- One of two struts in a suspension arm. It joins the arm's outer block to one of its pivot blocks.
- Outer block: a flat upright face, 30 mm high and 76 mm long. The strut's centre meets it 23 mm from the block's middle.
- Pivot block: a parallel face, 30 mm high and 34 mm long, 290 mm further inboard. Its centre lies 72 mm further along the vehicle and 80 mm higher.
- Worst load, from a wheel braked with 500 N m: 7.2 kN along the strut, push or pull, with about 55 N m of bending at the outer end.
- Exposed to stones, water and salt.
- 160 a year.

With 160 a year, the strut should need no more than a saw. It is round S355 tube, 25 mm outside with a 2.5 mm wall, cut to 309 mm on its centre line: √(290² + 72² + 80²).

Both faces are parallel, so both ends get the same mitre of 20.4° and the piece can be turned end for end. Cut at that angle, the tube's footprint is 26.7 mm at its longest, which leaves room for a weld on a 30 mm face.

The tube's area is 177 mm² and its section modulus 906 mm³. Stress is 7,200 / 177 + 55,000 / 906 = about 100 MPa, well below the steel's 355 MPa and moderate for a welded end. Buckling is remote at this length. The arm is powder-coated after welding.

The model, in FreeCAD:

```python
"""Wishbone leg. Drawn with its centre line along z; the origin is where that line meets the outer block's face."""

import math

import FreeCAD as App
import Part
from FreeCAD import Vector

TUBE_WALL = 2.5
POST_X = 95
KINGPIN_Y = 620
PIVOT_Y = 255
RISE = 80
ARM_BAR = 30
ARM_TUBE = 25
LEG_X = 23
BALL_SHANK = 30

APEX_Y = KINGPIN_Y - BALL_SHANK - ARM_BAR / 2
LEG_RUN = Vector(POST_X - LEG_X, PIVOT_Y + ARM_BAR - APEX_Y, RISE)  # from the outer block to a pivot block: along the vehicle, outward, up
LEG_MITRE = LEG_RUN.getAngle(Vector(0, -1, 0))

start = Vector(0, 0, -ARM_TUBE)
length = LEG_RUN.Length + 2 * ARM_TUBE
tube = Part.makeCylinder(ARM_TUBE / 2, length, start).cut(
    Part.makeCylinder(ARM_TUBE / 2 - TUBE_WALL, length, start)
)

# Both ends are mitred parallel to each other, higher towards +x
slant = ARM_TUBE * math.tan(LEG_MITRE)
outline = Part.makePolygon([
    Vector(-ARM_TUBE, -ARM_TUBE, -slant),
    Vector(ARM_TUBE, -ARM_TUBE, slant),
    Vector(ARM_TUBE, -ARM_TUBE, LEG_RUN.Length + slant),
    Vector(-ARM_TUBE, -ARM_TUBE, LEG_RUN.Length - slant),
    Vector(-ARM_TUBE, -ARM_TUBE, -slant),
])
leg = tube.common(Part.Face(outline).extrude(Vector(0, 2 * ARM_TUBE, 0)))

result = leg.removeSplitter()
Part.show(result)
```
